A caster wheel's centre is made of two halves that clamp a rubber tyre between them. Design the half; 400,000 a year.

Measure from the wheel's mid-plane, where the halves meet. The tyre's seat, as moulded, runs from 25 mm radius at 2.8 mm out to 31.8 mm radius at 17.3, is flat to 34.2 mm radius, and turns in to 15.9 at 36 mm radius. It should be squeezed 0.7 mm along the axis.

At the hub a tube of 26 mm outside diameter passes through. Its end is flared to 29.4 mm across and bears on the half with a cone, 30 degrees to the mid-plane, that starts 15.6 mm out.

A fixed cover hangs over the hub. Its underside is 17.7 mm out at 19 to 23 mm radius, and its edge, at 27 mm radius, is 14.9 mm out. Don't touch it.

The tread carries 1,000 N as the wheel turns, with side knocks. Damp floors.

A dished pressing gives a wide stance from thin sheet. From the hub cone the wall drops to the mid-plane, where the halves touch, and climbs again as the tyre's cone to a rolled lip 71.4 mm across. The lip hooks over the rubber.

The hub has a 26.4 mm hole and a 30 degree seat, so flaring the tube pulls both halves together and centres them. The trough leaves the fixed cover free.

Each turn of the wheel bends the trough. I give it a 3.8 mm outside radius on the hub side and make the sheet 1.6 mm thick. I estimate 146 MPa there, against a yield of about 300 once drawing has hardened the steel. A hard side knock at full load could still yield its skin.

Lasting use sets the thickness, not the yield. Hardened that far, the steel breaks at about 350 MPa and endures reversed bending only to about 160. A 1.21 mm sheet would bear 255 MPa once, but even bent one way, from 0 to 255 MPa, it is over the limit: 128/160 + 128/350 = 1.16, where 1 is allowed. Its trough could crack after long rolling at full load. At 1.6 mm the stress is 255 x (1.21/1.6)² = 146 MPa. Bent one way, that gives 73/160 + 73/350 = 0.66; bent both ways, it is still under 160, though not by much. The added thickness lies away from the tyre, and the hub seat keeps its place.

DC01 takes the deep draw, in several steps with sloping walls. Both halves are the same piece from one tool, zinc plated.

The model, in FreeCAD:

```python
"""Rim disc."""

import FreeCAD as App
import Part
from FreeCAD import Vector
from math import cos, radians, sin, tan

TYRE_W = 37.5
RIM_R, RIM = 35.7, [(24, 0, 2.8), (31.8, 16.6, 2.2), (34.2, 16.6, 2), (36, 15.2)]
DISC_T = 1.6  # the trough bends at every turn: 1.21 mm could crack in long use
SLEEVE_D = 26
FLARE_Z = 15.6
CONE = 30
DISC_HOLE, HUB_R = 26.4, 16.8
SLOPE = tan(radians(CONE))
CONE_Z = FLARE_Z - DISC_T / cos(radians(CONE))
DISC = [(SLEEVE_D / 2, CONE_Z), (HUB_R, CONE_Z + (HUB_R - SLEEVE_D / 2) * SLOPE, 1.4), (18.7, 0, 3.8), *RIM]


def rounded_line(corners):
    """A closed XZ outline through (x, z, radius) corners, starting at a sharp one."""
    points = [Vector(x, 0, z) for x, z, _ in corners]
    edges = []
    last = points[0]
    for i in range(1, len(corners)):
        point, radius = points[i], corners[i][2]
        if radius == 0:
            edges.append(Part.LineSegment(last, point).toShape())
            last = point
            continue
        back = (points[i - 1] - point).normalize()
        ahead = (points[(i + 1) % len(points)] - point).normalize()
        half = back.getAngle(ahead) / 2
        reach = radius / tan(half)
        start, end = point + back * reach, point + ahead * reach
        middle = point + (back + ahead).normalize() * (radius / sin(half) - radius)
        edges.append(Part.LineSegment(last, start).toShape())
        edges.append(Part.Arc(start, middle, end).toShape())
        last = end
    edges.append(Part.LineSegment(last, points[0]).toShape())
    return Part.Wire(edges)


def dish(corners, thickness):
    """A round pressing: its underside runs outward through the corners."""
    under = [(c[0], c[1], c[2] if len(c) > 2 else 0) for c in corners]
    normals = [
        Vector(a[1] - b[1], 0, b[0] - a[0]).normalize() for a, b in zip(under, under[1:])
    ]
    upper = []
    for (x, z, radius), n1, n2 in zip(under, normals[:1] + normals, normals + normals[-1:]):
        point = Vector(x, 0, z) + (n1 + n2) * (thickness / (1 + n1.dot(n2)))
        if radius:
            # the upper side is wider round a crest and tighter in a valley
            radius += thickness if n1.cross(n2).y > 0 else -thickness
        upper.append((point.x, point.z, radius))
    outline = rounded_line(under + upper[::-1])
    return Part.Face(outline).revolve(Vector(0, 0, 0), Vector(0, 0, 1), 360)


bottom = Vector(0, 0, -TYRE_W / 2)
disc = dish(DISC, DISC_T).common(Part.makeCylinder(RIM_R, TYRE_W, bottom))
disc = disc.cut(Part.makeCylinder(DISC_HOLE / 2, TYRE_W, bottom))

result = disc
Part.show(result)
```
